In a toy's battery cartridge, two of these pieces (400,000 a year) each join the plus end of one AAA cell to the minus end of the next. The cells lie side by side at 10.8 mm pitch, with axes 5.4 mm above the tray's floor. The contact stands on that floor in a gap 0.35 mm wide, and plastic is melted over its top edge 9 mm up. Below the plus cell's axis a moulded step, 1.2 mm wide and 3.1 mm high, passes through the contact's plane. The plus pip has a radius of up to 1.9 mm. A 5.4 mm spring, pressing with about 3 N, is soldered on at the minus cell. Another live contact on the same wall begins 11.6 mm from the midpoint between the two cells, on the plus cell's side of one piece and the minus cell's side of the other. Past the plus cell of that other piece, a third live contact runs along the side wall, 2 mm high and 10.8 mm from the midpoint. The current reaches 1.5 A.

A flat blank does the whole job, so it is stamped from 0.3 mm brass strip in one plane, without bends. Brass conducts well, and nickel plating keeps the contact face clean and takes solder.

The blank is 19.2 × 9 mm, centred between the cells, which covers both axes and leaves 2 mm to the neighbouring contact on the same wall and 1.2 mm to the one along the side wall. Corners of 1 mm radius make it easy to drop in.

A notch, 1.6 mm wide and 3.3 mm high, fits over the moulded step with 0.2 mm each side. It stops the contact from sliding toward either neighbour and shorting one cell or two. A 0.5 mm chamfer at its mouth guides it on. The notch ends just below the pip, whose lowest edge is 3.5 mm up, so the pip still meets full metal.

Above the notch 5.7 × 0.3 = 1.7 mm² of brass remains, ample for 1.5 A.

CAD program (CadQuery, mm):

```python
"""Link contact. x runs from the plus cell toward the minus cell, with 0 midway; y runs up, with 0 at 4.5 mm above the tray's floor."""

import cadquery as cq

CELL_PITCH = 10.8
CONTACT_T = 0.3
CONTACT_H = 9
CONTACT_R = 0.3
LINK_L = 19.2
LINK_R = 1
STEP_W = 1.2
STEP_H = 3.1
STEP_PLAY, STEP_LEAD = 0.2, 0.5                # round it in the notch, and the chamfer at the notch's mouth
STEP_NOTCH = [(s * (STEP_W / 2 + STEP_PLAY + flare), up, r) for s in (-1, 1)       # along the contact's lower edge, up from it, corner radius
              for flare, up, r in ((STEP_LEAD, 0, 0), (0, STEP_LEAD, 0), (0, STEP_H + STEP_PLAY, CONTACT_R))[::-s]]


def step_notch():
    return (
        cq.Workplane("XY")
        .polyline([corner[:2] for corner in STEP_NOTCH])
        .close()
        .extrude(CONTACT_T)
        .edges("|Z")
        .edges(">Y")
        .fillet(CONTACT_R)
    )


def make_link_contact():
    return (
        cq.Workplane("XY")
        .rect(LINK_L, CONTACT_H)
        .extrude(CONTACT_T)
        .edges("|Z")
        .fillet(LINK_R)
        .cut(step_notch().translate((-CELL_PITCH / 2, -CONTACT_H / 2, 0)))
    )


result = make_link_contact()
```
